- Carries a gear wheel inside a gearbox and drives the customer's machine outside it.
- Stations in mm from the outer end face.
- 0 to 70: customer's hub, 35 k6, key 10 x 8 x 56, M12 screw in the end.
- 80.5 to 88.5: rubber lip seal for a 50 mm shaft.
- 92 to 108: roller bearing, bore 45; it locates the shaft.
- 131 to 152: roller bearing, bore 40.
- 157 to 187: wheel, bore 39.95, key 12 x 8 x 28, held by a retaining ring for a 40 mm shaft. Loose spacers fill the gaps between bearings and wheel.
- Another gear turns from 195 on.
- Loads: 480 Nm reversing; 5,650 N sideways at 35; at the wheel 10.1 kN tangential and 3.4 kN thrust.
- 740 rpm, oil at 100 °C, 600 a year.

Bearings, spacers and wheel go on from the inner end, so the diameters fall that way: 50 mm at the seal, 45 and then 40. The 50 mm shoulder takes the thrust through the first bearing. The 45 mm seat stops 1 mm short of that bearing's far face, so the spacer presses on the ring and not on the shaft.

The weakest place is the 34.4 mm undercut at the end of the customer's seat. There 5,650 N at 35 mm gives 49 MPa of bending and 480 Nm gives 60 MPa of torsion, together 115 MPa before the notch effect. In a square corner a reversing load starts cracks, so each undercut has a radius of 0.6 mm against its shoulder and, at its other end, a slope of 15° up to the seat in place of a square step. The radius rises 0.3 mm above the seat, within the usual chamfer of a hub or bearing; radius and slope take 1.7 of the 2 mm width. With both 42CrMo4 leaves a good margin for reversing load, and its seal track can be hardened against the lip.

The shaft is turned, its two keyseats milled in line, and the seats ground. Undercuts 2 mm wide give the wheel run-out at the shoulders. Centres in both ends serve the grinding. In a bare cone the tip of the grinder's centre would touch bottom, so the inner one has a 2.5 mm pilot hole, 6 mm deep from the end face. At 193 mm long it stops 2 mm short of the next gear.

The part in build123d (millimetres):

```python
"""Output shaft, along z. Its outer end face lies at z = -320, so a station in the brief is z + 320."""

from math import acos, degrees, hypot, radians, tan
from build123d import *

K5 = 0.01
KEY_TIGHT = 0.03
TAP_DRILL = {3: 2.5, 4: 3.3, 5: 4.2, 6: 5, 8: 6.8, 12: 10.2, 9.73: 8.8, 13.16: 11.8}
PITCH = {3: 0.5, 4: 0.7, 5: 0.8, 6: 1, 8: 1.25, 12: 1.75, 9.73: 0.907, 13.16: 1.337}
POINT = 0.5 / tan(radians(70))  # height of a 140 degree drill point, for each mm of diameter
CENTRES = 70
HELIX_2 = degrees(acos(2.5 * (17 + 36) / (2 * CENTRES)))
WHEEL_2 = dict(module=2.5, teeth=36, helix=-HELIX_2, width=30)
WHEEL_2_AT = -163
NUP1009 = (45, 75, 16)
NCF3008 = (40, 68, 21)
NOSE_BEARING_AT = -228
SHAFT_RING = {40: (37.5, 1.75, 4.4), 50: (47, 2, 5.1)}
RING_PLAY = {1.75: 0.1, 2: 0.15, 2.5: 0.15}
OUTPUT_KEY = (10, 8, 56, 5)
WHEEL_2_KEY = (12, 8, 28, 5)
SHAFT_END_AT, SHAFT_D, SHAFT_LONG, SEAL_TRACK = -320, 35, 70, 50


class Round(float):
    """The radius of a profile's corner."""


def corners(profile):
    """A profile's points, with its chamfers cut."""
    points = []
    for k, (d, z, *edge) in enumerate(profile):
        if not edge or isinstance(edge[0], Round):
            points.append((d / 2, z))
            continue
        for other in (profile[k - 1], profile[(k + 1) % len(profile)]):
            dr, dz = (other[0] - d) / 2, other[1] - z
            points.append((d / 2 + dr * edge[0] / hypot(dr, dz), z + dz * edge[0] / hypot(dr, dz)))
    return points


def half_section(profile):
    face = Face(Wire.make_polygon([(r, z, 0) for r, z in corners(profile)]))
    for d, z, *edge in profile:
        if edge and isinstance(edge[0], Round):
            face = face.fillet_2d(edge[0], [face.vertices().sort_by_distance((d / 2, z, 0))[0]])
    return Plane.XZ * face


def grooves_section(grooves):
    """Ring grooves, each (inner diameter, outer diameter, from, to)."""
    return [half_section([(a, start), (b, start), (b, end), (a, end)]) for a, b, start, end in grooves]


def shaft_groove(seat, face):
    """The groove of a DIN 471 ring whose rear side lies at face."""
    d, thick, _ = SHAFT_RING[seat]
    return d, seat + 2, face - thick - RING_PLAY[thick], face


def undercut(d, shoulder, way):
    """Run-out for the grinding wheel at a shoulder, as corners of the profile; way is the direction from the shoulder along the seat.
    It has a radius against the shoulder, and a slope of 15 degrees up to the seat."""
    floor, slope = d - 0.6, (0.6 + K5) / 2 / tan(radians(15))
    return [(floor, shoulder, Round(0.6)), (floor, shoulder + way * (2 - slope)), (d + K5, shoulder + way * 2)][::way]


def mouth(x, y, z, out):
    """The mouth of a hole, with its z out of the metal."""
    return Plane((x, y, z), z_dir=out).location


def drill_depth(size, deep):
    return deep + 3 * PITCH[size]


def tapped(size, deep):
    core, full = TAP_DRILL[size], drill_depth(size, deep)
    with BuildPart() as hole:
        revolve(half_section([(0, 0), (size, 0), (size, -deep), (core, -deep), (core, -full), (0, -full - POINT * core)]), Axis.Z)
    return hole.part


def keyseat(key, seat, at):
    """The pocket for a key on the +x side of a seat, centred at a station."""
    with BuildPart() as pocket:
        with BuildSketch(Plane((seat / 2 - key[3], 0, at), (0, 0, 1), (1, 0, 0))):
            SlotOverall(key[2], key[0] - KEY_TIGHT)
        extrude(amount=key[1])
    return pocket.part


SHOULDER_AT, OUTPUT_END_AT = SHAFT_END_AT + SHAFT_LONG, -127
WHEEL_2_END_AT = WHEEL_2_AT + WHEEL_2["width"]
OUTPUT_KEY_AT, WHEEL_2_KEY_AT, END_THREAD = SHAFT_END_AT + SHAFT_LONG / 2, WHEEL_2_AT + WHEEL_2["width"] / 2, 28
# 60 degree centre, with a pilot hole that clears the tip of the grinder's centre
CENTRE_HOLE = [(6, OUTPUT_END_AT), (2.5, OUTPUT_END_AT - 1.75 / tan(radians(30))), (2.5, OUTPUT_END_AT - 6), (0, OUTPUT_END_AT - 6 - POINT * 2.5)]
OUTPUT_SHAFT = [(0, SHAFT_END_AT), (SHAFT_D + K5, SHAFT_END_AT, 1), *undercut(SHAFT_D, SHOULDER_AT, -1), (SEAL_TRACK, SHOULDER_AT, 1.5), (SEAL_TRACK, NOSE_BEARING_AT, 0.3),
                *undercut(NUP1009[0], NOSE_BEARING_AT, 1), (NUP1009[0] + K5, NOSE_BEARING_AT + 15, 0.8), *undercut(NCF3008[0], NOSE_BEARING_AT + 15, 1),
                (NCF3008[0] + K5, OUTPUT_END_AT, 1), *CENTRE_HOLE]
OUTPUT_GROOVES = [shaft_groove(40, WHEEL_2_END_AT + 1.85)]

with BuildPart() as shaft:
    revolve(half_section(OUTPUT_SHAFT), Axis.Z)
    revolve(grooves_section(OUTPUT_GROOVES), Axis.Z, mode=Mode.SUBTRACT)
    with Locations(mouth(0, 0, SHAFT_END_AT, (0, 0, -1))):
        add(tapped(12, END_THREAD), mode=Mode.SUBTRACT)
        Cone(5, 8, 3 / tan(radians(30)), align=(Align.CENTER, Align.CENTER, Align.MAX), mode=Mode.SUBTRACT)
    add([keyseat(OUTPUT_KEY, SHAFT_D, OUTPUT_KEY_AT), keyseat(WHEEL_2_KEY, NCF3008[0], WHEEL_2_KEY_AT)], mode=Mode.SUBTRACT)

result = shaft.part
```
